Job: a non-return flap over a floor inlet of a pool cleaner. Flow lifts it; when the pump stops it must fall shut by itself and keep the dirt in the tray.

All positions are from the hinge axis, which lies level:
- inlet opening: from 5 to 23 mm outboard, 100 mm long, centred; its flat rim is 2 mm wide and lies 1.5 mm below the axis;
- hinge: two open-topped snap bearings, 3.2 mm bore, 2.6 mm thick, inner faces 107 mm apart;
- an upright wall 10.6 mm inboard, which may serve as a stop;
- a filter cloth 26.5 mm above the axis, which the flap must not touch.

It should open to about 60° and never pass upright. The water rises at 0.34 m/s. Expect sand, leaves and chlorine. Quantity: 80,000 a year.

The flap has to be light enough for a slow stream to lift, yet heavier than water. ASA, slightly denser than water, suits both and moulds cheaply. The piece is about 6.7 cm³, so it weighs only some 5 mN when submerged; the stream's dynamic pressure, 58 Pa over 1,800 mm², gives 0.1 N.

The plate is 26.3 × 106.2 mm and 1.8 mm thick. It covers the opening by 3 mm or more all round and lies on the rim. Ribs 1.4 mm wide, four across and one along the free edge, keep it flat.

A 3 mm rod runs along the whole hinge edge and ends in the two stubs, 115 mm over all, so each stub passes right through its bearing.

Two upright tabs, 12.4 mm high, swing against the inboard wall at 60°. The free edge then stays about 3.5 mm below the cloth, and the weight still closes the flap. The mould parts through the stubs, without slides.

The part in FreeCAD (millimetres):

```python
"""Inlet flap. Its stubs are the y axis. Two tabs meet the upright wall inboard of it when the flow has lifted it."""

from math import radians, sin, tan
import FreeCAD as App
import Part
from FreeCAD import Vector

DRAFT = 0.7
INLET_X, INLET_W, INLET_L, INLET_TOP = 81, 18, 100, 30
INLET_PIVOT_X, INLET_PIVOT_Z, INLET_STUB_D, INLET_OPEN = 67, 31.5, 3, 60
BOX_X = 106


def oblong(x, y, z, at=(0, 0)):
    corners = [Vector(at[0] + sx * x / 2, at[1] + sy * y / 2, z) for sx, sy in ((1, -1), (1, 1), (-1, 1), (-1, -1))]
    return Part.makePolygon(corners + corners[:1])


def block(x, y, z0, z1, at=(0, 0)):
    return Part.makeBox(x, y, z1 - z0, Vector(at[0] - x / 2, at[1] - y / 2, z0))


def drafted(x, y, z0, z1, at=(0, 0), draft=DRAFT):
    """Oblong raised from z0, where it has its size, to z1, where the draft has made it smaller."""
    inset = (z1 - z0) * tan(radians(draft))
    return Part.makeLoft([oblong(x, y, z0, at), oblong(x - 2 * inset, y - 2 * inset, z1, at)], True, True)


def bore_y(d, x, z, long):
    return Part.makeCylinder(d / 2, long, Vector(x, -long / 2, z), Vector(0, 1, 0))


long, wide, under = INLET_X + INLET_W / 2 + 3.3 - INLET_PIVOT_X, INLET_L + 6.2, INLET_TOP - INLET_PIVOT_Z
tab = (INLET_PIVOT_X - BOX_X / 2 - 3.3) / sin(radians(INLET_OPEN))

flap = block(long, wide, under, under + 1.8, at=(long / 2, 0))
flap = flap.fuse(bore_y(INLET_STUB_D, 0, 0, wide + 8.8)).removeSplitter()

ribs = [block(1.4, wide - 2, 0, 1.8, at=(long - 1.5, 0))]
ribs += [block(long - 1.5, 1.4, 0, 1.8, at=(long / 2 - 0.5, y)) for y in (-51, -17, 17, 51)]
flap = flap.fuse(ribs).removeSplitter()

tabs = [drafted(2, 16, 0, tab, at=(0.9, y)) for y in (-34, 34)]
flap = flap.fuse(tabs).removeSplitter()

result = flap
Part.show(result)
```
